This shaft tilts a sealed camera head and carries the slip clutch that saves its gears from knocks. Distances run outward from the camera block's side face.

- Block, of 6061-T6 aluminium: a 9.02 bore 3.5 deep, then a 7 mm square hole to 7 deep, its corners rounded to 8.8, open to the room behind, from where a screw can hold the shaft.
- Seal in the fork: 10 x 15 x 2.2, from 1.9 to 4.1. Bearing: 10 x 19 x 5, from 5 to 10.
- Gear: 72 teeth of module 0.5, driven through an idler by a 17-tooth pinion on the motor's gearhead. It turns freely on the shaft when it slips. Its 1 mm web lies from 12 to 13 and has a 14 mm bore. Its rim, 28.4 inside, reaches from 10.6 to 15 and centres the linings. A bronze lining, 28 x 20 x 0.5, lies on each side.
- Then a 0.8 plate that must not turn on the shaft, a disc spring with a 10.2 bore, 1.35 high at 500 N, and a nut 3 thick.
- The fork's cover begins at 18 over the clutch. A pocket in it, 18 across, gives the nut and the shaft's end room to 19.4.

The shaft is pushed in from outside, through the seal. The clutch slips at 1.8 N m, within 10 per cent. Water to 10 m reaches the seal. 150 a year.

Everything inboard of the seal has to pass through it unharmed. So the pilot is 9 mm, its O-ring stays under 10, and a short cone leads up to the 10 mm seal track.

I turn the shaft from 420 stainless, and harden and grind the track. Past the bearing comes a 28 mm flange, the clutch's fixed face. A step 0.3 high and 12.5 across touches the bearing's inner ring alone. The linings give 2 × 0.15 × 500 × 12 = 1.8 N m.

The gear runs on a 14 mm hub. The hub's end is milled to an 11 mm square for the plate, so no slip reaches spring and nut. An M10 x 0.75 thread lets the nut set the spring finely, and the shaft ends at 19, just inside the cover.

At the inner end a 7 mm square drives the block and an M4 thread takes the screw. Its corners are rounded to 8.7 so that they pass the pilot's bore. At 1.98 N m the flats press on the block with about 67 MPa.

The part in OpenSCAD (millimetres):

```openscad
/* Tilt shaft. Driving trunnion and hub of the tilt's slip clutch; z = 0 lies on the camera block.

The nut is set on the bench to slip at 1.8 N m within 10 per cent: two faces, 0.15 x 500 N x 12 each.
A knock then puts no more than 110 N on the teeth, 166 MPa in the pinion, and 0.47 N m on the gearhead. */

$fn = 96;
eps = 0.01;

PITCH = 0.7;  // M4, ISO 261 coarse
GROOVE = [1.6, 0.75];  // width and depth for a 1 mm cord, after ISO 3601-2
SLIP = 0.04;  // off a shaft or spigot that slides in
TILT_BOSS_X = 36;
TILT_FACE_D = 28;
TILT_LINING_T = 0.5;
TILT_WEB_X = [39, 40];
TILT_PLATE_T = 0.8;
TILT_HUB_D = 14;
TILT_HUB_SQUARE = 11;
TILT_THREAD_X = [42.2, 46];
TILT_PLATE_X = TILT_WEB_X[1] + TILT_LINING_T;
BLOCK_HALF = 27;
BLOCK_ROOM = 20;
TILT_SQUARE = 7;
TILT_CORNERS = 8.8;
TILT_PILOT_X = 23.5;
TILT_PILOT_D = 9;

pilot = TILT_PILOT_X - BLOCK_HALF;
end = BLOCK_ROOM - BLOCK_HALF + 0.3;
collar = TILT_BOSS_X + 1 - BLOCK_HALF;
face = TILT_WEB_X[0] - TILT_LINING_T - BLOCK_HALF;
shoulder = TILT_PLATE_X + TILT_PLATE_T - BLOCK_HALF;
root = TILT_PILOT_D - 2 * GROOVE[1];
hub = TILT_HUB_D - SLIP;
start = TILT_THREAD_X[0] - BLOCK_HALF;
stop = TILT_THREAD_X[1] - BLOCK_HALF;
corners = TILT_CORNERS - 0.1;
chamfer = 0.3;

// Revolves rows of [diameter, z] about z.
module turn(rows) {
    rotate_extrude()
        polygon([for (row = rows) [row[0] / 2, row[1]]]);
}

// A blind thread over its tapping hole, going up from z = 0.
module tap(d, depth) {
    core = d - PITCH;
    deep = depth + 1.6 * PITCH;
    turn([[0, -eps], [d, -eps], [d, depth], [core, depth], [core, deep], [0, deep + 0.3 * core]]);
}

// The waste around a square milled on a shaft.
module flats(across, z0, z1) {
    translate([0, 0, z0])
        linear_extrude(z1 - z0)
            difference() {
                circle(2 * across);
                square(across - 2 * SLIP, center = true);
            }
}

difference() {
    // the pilot and its O-ring are smaller than the seal that they pass
    turn([
        [0, end],
        [corners - 2 * chamfer, end],
        [corners, end + chamfer],
        [corners, pilot],
        [TILT_PILOT_D, pilot + 0.3],
        [TILT_PILOT_D, -0.7 - GROOVE[0]],
        [root, -0.7 - GROOVE[0]],
        [root, -0.7],
        [TILT_PILOT_D, -0.7],
        [TILT_PILOT_D, 0],
        [10, 1.2],
        [10, collar],
        [12.5, collar],
        [12.5, collar + 0.3],
        [TILT_FACE_D, collar + 0.3],
        [TILT_FACE_D, face],
        [hub, face],
        [hub, shoulder],
        [8.9, shoulder],
        [8.9, start],
        [10, start],
        [10, stop - chamfer],
        [10 - 2 * chamfer, stop],
        [0, stop]
    ]);
    flats(TILT_SQUARE, end - eps, pilot);
    flats(TILT_HUB_SQUARE, shoulder - TILT_PLATE_T - 0.3, shoulder + eps);
    translate([0, 0, end])
        tap(4, 8.5);
}
```
